- Driven crank of an underwater gripper: it swings one finger, and turns a second crank 1:1 in the opposite sense.
- Datum: its own axis, on the face toward the motor. The second crank's axis is at (−28, 0).
- An acetal hub, 20.8 mm across, drives that face. Four M3 countersunk screws on a 14 mm circle, at 45 degrees to x, pass through both. A 5.9 mm pin on the hub goes on through the crank.
- Finger pivot at (4.2, −23.6) when shut, on a bush 4.95 mm across.
- Range: 60 degrees to open, and 4 degrees past shut.
- Room: 6.4 mm from the datum face to a fixed cover.
- Torque: 1 N m for a second, half of it passed to the second crank.
- Wet, no lubricant, chlorinated.
- One per year.

Acetal runs without lubricant and swells little in water, so it suits teeth and pivot, though chlorine slowly attacks it. It comes as sheet, so the outline with its teeth is laser-cut from 6 mm, which leaves 0.4 mm under the cover. Extruded sheet sold as 6 mm is usually 0.2 to 0.7 mm thicker, and at 6.7 mm the crank would jam in its 6.4 mm of room, so the sheet is milled to 6.0 mm before it is cut.

A centre distance of 28 mm at 1:1 gives a pitch radius of 14 mm: module 2 with 14 teeth. At a pressure angle of 20 degrees so few teeth would be undercut; at 25 degrees the limit is about 11, so I use 25. The mesh carries 0.5 / 0.014 = 36 N, or about 36 / (6 × 2 × 0.3) = 10 MPa at a tooth's root. The crank turns only 64 degrees, so six teeth are enough. They are thinned for 0.4 mm of backlash across the pair.

The arm is 9 mm wide. Its 5 mm eye is reamed after cutting, because a laser edge is too rough and tapered to run on. The 6 mm centre hole is reamed too: the hub's pin turns with the crank, so nothing runs there, but the hole centres the crank on that pin. The screw holes are countersunk, so the heads lie flush under the cover.

The part in CadQuery (millimetres):

```python
"""Drive crank."""

import math
import cadquery as cq


def sin(degrees):
    return math.sin(math.radians(degrees))


def cos(degrees):
    return math.cos(math.radians(degrees))


M3_CLEAR = 3.4
MODULE_M, TEETH, PRESSURE_ANGLE, BACKLASH = 2, 14, 25, 0.4
CRANK_X = MODULE_M * TEETH / 2
LINK = 24
LINK_WIDTH = 9
LINK_THICK = 6
SHUT_ANGLE = 10
SWING = (LINK * sin(SHUT_ANGLE), -LINK * cos(SHUT_ANGLE))
PIVOT = 5
HUB_PIN = 6
COUNTERSINK = 6.7
HORN_PCD = 14

pitch, step = CRANK_X, 360 / TEETH
root, base, tip = pitch - 1.25 * MODULE_M, pitch * cos(PRESSURE_ANGLE), pitch + MODULE_M


def flank(r, middle, side):
    def involute(radius):
        angle = math.acos(base / max(radius, base))
        return math.tan(angle) - angle
    half = (math.pi * MODULE_M - BACKLASH) / 4 / pitch + involute(pitch) - involute(r)
    angle = middle + side * math.degrees(half)
    return (r * cos(angle), r * sin(angle))


link = (
    cq.Workplane("XY")
    .center(SWING[0] / 2, SWING[1] / 2)
    .slot2D(LINK + LINK_WIDTH, LINK_WIDTH, SHUT_ANGLE - 90)
    .extrude(LINK_THICK)
)
part = cq.Workplane("XY").circle(root).extrude(LINK_THICK).union(link)

for k in range(-4, 2):
    middle = 180 + k * step
    tooth = (
        cq.Workplane("XY")
        .lineTo(*flank(base, middle, -1))
        .threePointArc(flank(pitch, middle, -1), flank(tip, middle, -1))
        .lineTo(*flank(tip, middle, 1))
        .threePointArc(flank(pitch, middle, 1), flank(base, middle, 1))
        .close()
        .extrude(LINK_THICK)
    )
    part = part.union(tooth)

result = (
    part
    .faces(">Z").workplane(origin=(0, 0, 0))
    .pushPoints([SWING])
    .hole(PIVOT)
    .faces(">Z").workplane(origin=(0, 0, 0))
    .hole(HUB_PIN)
    .faces(">Z").workplane(origin=(0, 0, 0))
    .polarArray(HORN_PCD / 2, 45, 360, 4)
    .cskHole(M3_CLEAR, COUNTERSINK, 90)
)
```
